In a hand-closed network jack, this piece clamps the circuit board into the housing, steadies eight wire-cutting blades and guides the wire cap onto them. The datum is the board's rear face and the cable's axis, in mm.

The blades are 2.2×0.4 and 7.2 tall, at 2 and 4.8 either side, in rows 7 above and below. The board is 14.2×16.8, with side notches 7.6 high that leave 10.8 between them. The housing's inner walls stand 7.3 out; their windows, 7 high, have a rear edge 3.8 in front of the datum.

The cap lands 2.2 behind the datum with up to 180 N. Its side notches are 1.3 deep, one 5.4 high and one 3.8. Two levers hinge 7.2 out and 6.2 in front; at 40 degrees open, their rims, 5 behind the hinge and 10 to 11.2 above and below the axis, must be stopped. V-0, 1,000,000 a year.

Snapping in by hand or machine calls for a tough plastic, so the block is moulded in PC V-0, parted at the back of its plate, with no slides.

Two hooks pass through the board's notches and catch the windows by 0.4 mm. They are 1 mm thick and 4.8 long, so fitting strains them by 1.5 x 1.0 x 0.4 / 4.8² = 2.6%, once. Snap hooks always leave some play. Small crush ribs, squashed by 0.04 mm against the board, take it up.

The plate is 1.2 mm thick and has a flared slot for each blade, 0.1 mm clear all round, to keep the forks upright.

Two guides, 5 and 3.4 mm high, fit the cap's unlike notches, so it goes on only one way. They are 6.4 mm long. The blades stand 5 mm out of the plate, so even past their chamfers the guides find the cap 0.8 mm before the blades do.

Four corner lugs, cut to the rims' angle, stop the levers flat.

The model, in FreeCAD:

```python
"""IDC block. Clamps the board in the housing and holds the blades upright; y = 0 is the board's back."""

import FreeCAD as App
import Part
from FreeCAD import Vector
from math import cos, radians, tan

DRAFT = 0.6
SLOPE = tan(radians(DRAFT))
WALL = 1.2
BLEND_R = 0.4
PLAY = 0.2
SLIP = 0.1
GRIP = 0.04  # how far a crush rib is squashed
SIDES = (1, -1)
WINDOW_END = 16.8
LEAD_IN = 0.35
BOARD_Y = 19
BOARD_T = 1.6
BOARD_BACK = BOARD_Y + BOARD_T
IDC_W = 2.2
IDC_T = 0.4
IDC_X, IDC_ROW = (-4.8, -2, 2, 4.8), 7  # pairs stand further apart than a pair's two blades
IDC_AT = [(x, side * IDC_ROW) for side in SIDES for x in IDC_X]
HOOK_H, HOOK_T, HOOK_TIP, HOOK_OUT = 6.6, 1, 15.7, 7.7
BLOCK_X, BLOCK_Z, STAND_OFF, BLOCK_L, STOP_X, STOP_Z = 7.1, 9.8, 1, 2.2, 5.5, 11
TRENCH_W, TRENCH_H, CRUSH_H = 12.2, 1.8, 0.2
GUIDE_L, GUIDE_H = 6.4, {1: 5, -1: 3.4}  # unlike guides key the cap, and find it before the blades do
HINGE_X = 7.2
HINGE_Y = 14.4
DECK_Y = 17.9
RIM_T = 1.5
OPEN = 40
RIM_Y = DECK_Y + RIM_T

ORIGIN = Vector(0, 0, 0)
X_AXIS = Vector(1, 0, 0)
Z_AXIS = Vector(0, 0, 1)


def prism(points, along):
    """The polygon through the points, extruded along a vector."""
    return Part.Face(Part.makePolygon(points + points[:1])).extrude(along)


def drafted(width, height, start, length):
    """A block round the y axis, width along x and height along z at its start, that narrows by the draft."""
    x, z, shrink = width / 2, height / 2, length * SLOPE
    return Part.makeWedge(
        -x, start, -z, -z + shrink, -x + shrink,
        x, start + length, z, z - shrink, x - shrink,
    )


def blade_slot(mouth, end):
    """A slot along y for an IDC blade, flared across the blade; along it, the blade's taper leads in."""
    width, half = IDC_W + PLAY, (IDC_T + PLAY) / 2
    depth = end - mouth
    grow = depth * SLOPE
    flare = prism(
        [
            Vector(-width / 2, mouth, -half - LEAD_IN),
            Vector(-width / 2, mouth + half + LEAD_IN, 0),
            Vector(-width / 2, mouth, half + LEAD_IN),
        ],
        Vector(width, 0, 0),
    )
    return drafted(width + 2 * grow, 2 * (half + grow), mouth, depth).fuse(flare)


def open_rim(x):
    """Where the rim of the open lever lies at x, behind the board."""
    return HINGE_Y - BOARD_BACK + (RIM_Y - HINGE_Y) / cos(radians(OPEN)) + (HINGE_X - x) * tan(radians(OPEN))


catch, tip = WINDOW_END - BOARD_BACK, HOOK_TIP - BOARD_BACK

# Plate, with four lugs that the open levers' rims lie flat against
block = Part.makeBox(2 * BLOCK_X, BLOCK_L - STAND_OFF, 2 * BLOCK_Z, Vector(-BLOCK_X, STAND_OFF, -BLOCK_Z))
slot = blade_slot(STAND_OFF, BLOCK_L)
for x, z in IDC_AT:
    block = block.cut(slot.translated(Vector(x, 0, z)))
lug = prism(
    [
        Vector(STOP_X, open_rim(STOP_X), BLOCK_Z),
        Vector(BLOCK_X, open_rim(BLOCK_X), BLOCK_Z),
        Vector(BLOCK_X, BLOCK_L, BLOCK_Z),
        Vector(STOP_X, BLOCK_L, BLOCK_Z),
    ],
    Vector(0, 0, STOP_Z - BLOCK_Z),
)
for part in (lug, lug.mirror(ORIGIN, X_AXIS)):
    block = block.fuse(part).fuse(part.mirror(ORIGIN, Z_AXIS))

# A foot round each row of blades, on crush ribs that take up the hooks' play
foot_z, trench_z = IDC_ROW - TRENCH_H / 2 - WALL, IDC_ROW + TRENCH_H / 2
rib = prism(
    [
        Vector(TRENCH_W / 2, CRUSH_H, IDC_ROW + CRUSH_H),
        Vector(TRENCH_W / 2, -GRIP, IDC_ROW),
        Vector(TRENCH_W / 2, CRUSH_H, IDC_ROW - CRUSH_H),
    ],
    Vector(BLOCK_X - TRENCH_W / 2, 0, 0),
)
foot = prism(
    [Vector(x, STAND_OFF, z) for x, z in [
        (BLOCK_X, foot_z), (BLOCK_X, BLOCK_Z), (-BLOCK_X, BLOCK_Z), (-BLOCK_X, foot_z),
        (-TRENCH_W / 2, foot_z), (-TRENCH_W / 2, trench_z), (TRENCH_W / 2, trench_z), (TRENCH_W / 2, foot_z),
    ]],
    Vector(0, CRUSH_H - STAND_OFF, 0),
)
foot = foot.fuse(rib).fuse(rib.mirror(ORIGIN, X_AXIS))
block = block.fuse(foot).fuse(foot.mirror(ORIGIN, Z_AXIS))

# Snap hooks, on blended roots
root = (BLOCK_X - HOOK_T, STAND_OFF)
hook = prism(
    [Vector(x, y, -HOOK_H / 2) for x, y in [
        (0, BLOCK_L), (0, STAND_OFF), root, (BLOCK_X - HOOK_T + SLIP, tip), (BLOCK_X + SLIP, tip), (HOOK_OUT, catch - SLIP),
        (HOOK_OUT, catch), (BLOCK_X + SLIP, catch), (BLOCK_X, STAND_OFF), (BLOCK_X, BLOCK_L),
    ]],
    Vector(0, 0, HOOK_H),
)
root_edge = min(hook.Edges, key=lambda e: e.CenterOfMass.distanceToPoint(Vector(*root, 0)))
hook = hook.makeFillet(2 * BLEND_R, [root_edge])
block = block.fuse(hook).fuse(hook.mirror(ORIGIN, X_AXIS))

# Guides for the cap, with lead-ins
for side, high in GUIDE_H.items():
    guide = drafted(WALL, high, BLOCK_L, GUIDE_L).translated(Vector(-side * (BLOCK_X - WALL / 2), 0, 0))
    lead_ins = [
        e for e in guide.Edges
        if e.CenterOfMass.y > BLOCK_L + GUIDE_L - 0.01 and abs(e.CenterOfMass.x) < BLOCK_X - PLAY
    ]
    block = block.fuse(guide.makeChamfer(WALL / 2, lead_ins))

result = block.removeSplitter()
Part.show(result)
```
